Users pull the dust bin out of a robot vacuum's rear with one hand. A catch on the bin's lid has to hold it, snap in by itself and let go under the thumb.

Datum: the lid's pocket floor, midway between two screw bosses 9 mm apart; x outward, z up.

- Pocket: 17 mm wide, from x -4.4 outward, open at the top and the outer end. The lid's top is at z 5.
- Screws: 2.2 mm, thread-forming.
- Body wall to catch behind: inner face at x 34.6, outer face at x 36.8, lower edge at z 5.4. These are at the middle of the latch; the wall is round, with an inner radius of 160.6 mm.
- Foam seals push the bin outward with about 17 N all the time.
- Release by thumb from outside, with less than 10 N.
- Several thousand cycles, in dust.
- One a robot: 100,000 a year.

A spring leaf that is its own hook and button saves a separate spring. Acetal suits it, since it bends often without tiring.

The leaf is 16 mm wide and 2 mm thick. Its root lies flat under the two screws; from x 5 it rises, so that 2.8 mm of room opens below the tip.

The hook reaches z 6.8, 1.4 mm above the wall's lower edge, with 0.5 mm of play behind the wall at its middle and 0.3 mm at its corners, where the round wall comes nearer. Its inner side is a ramp of about 24°, which presses the leaf down as the bin goes home.

To let go, the hook must sink 1.4 mm over a free length of 29 mm. That strains the root by 3 × 2 × 1.4 / (2 × 29²) = 0.5% and takes about 5 N at the hook for the bending alone. The tip stands 3.5 mm outside the wall for the thumb.

The seals' 17 N act about 5 mm above the root and bend the leaf upward, deeper into its catch, with only 8 MPa.

The thumb has to overcome that moment too, and the hook's friction on the wall, about 0.2 clean and 0.3 in dust. It presses 33.5 mm from the root, so it needs (5 × 29 + 17 × 5 + 0.2 × 17 × 29) / 33.5 = 10 N clean, and 11 N in dust. As drawn, the latch misses the limit of 10 N by about 1 N. Before it is made, the leaf must be thinned to 1.6 mm, with its top and hook left where they are: the bending then takes 2.6 N and the thumb 9 N in dust, while the seals' stress rises to 12 MPa.

The part in OpenSCAD (millimetres):

```openscad
// Bin latch. A leaf whose hook catches behind the shell's rear wall; the thumb presses its tip down.
//
// Drawn in the robot's coordinates: the brief's datum lies at x 126, z 56.

$fn = 96;
eps = 0.01;

BODY_R = 162.5; SHOULDER_Z = 72; LEAN = 1.5;  // the side wall leans out below its shoulder
SHELL_WALL = 2.2;
SMALL_CLEAR = 2.4;
BIN_R = 163.8;
BIN_TOP = 61;
LATCH_X = 122; LATCH_Z = 56; LATCH_W = 16; LATCH_T = 2;
LATCH_SCREWS = [[126, -4.5], [126, 4.5]];

// Radius of the side wall at a height.
function side_r(z) = BODY_R + (SHOULDER_Z - z) * tan(LEAN);

module rod(at, z0, z1, d) {
    translate([at[0], at[1], min(z0, z1)])
        cylinder(d = d, h = abs(z1 - z0));
}

root = LATCH_X + 9;
tip = BIN_R + 2.5;
t = LATCH_T;
top = BIN_TOP - 0.2;
catch = side_r(BIN_TOP + 1) - SHELL_WALL - 0.5;
side = [
    [LATCH_X, LATCH_Z], [root, LATCH_Z], [catch - 8, top - t], [tip, top - t],
    [tip, top], [catch, top], [catch, top + 0.6],
    [catch - 0.15, top + 2], [catch - 1, top + 2], [catch - 5.5, top], [catch - 8.2, top],
    [root - 0.2, LATCH_Z + t], [LATCH_X, LATCH_Z + t]
];

module latch() {
    difference() {
        rotate([90, 0, 0])
            linear_extrude(height = LATCH_W, center = true)
                polygon(side);
        for (at = LATCH_SCREWS)
            rod(at, LATCH_Z - eps, BIN_TOP, SMALL_CLEAR);
    }
}

latch();
```
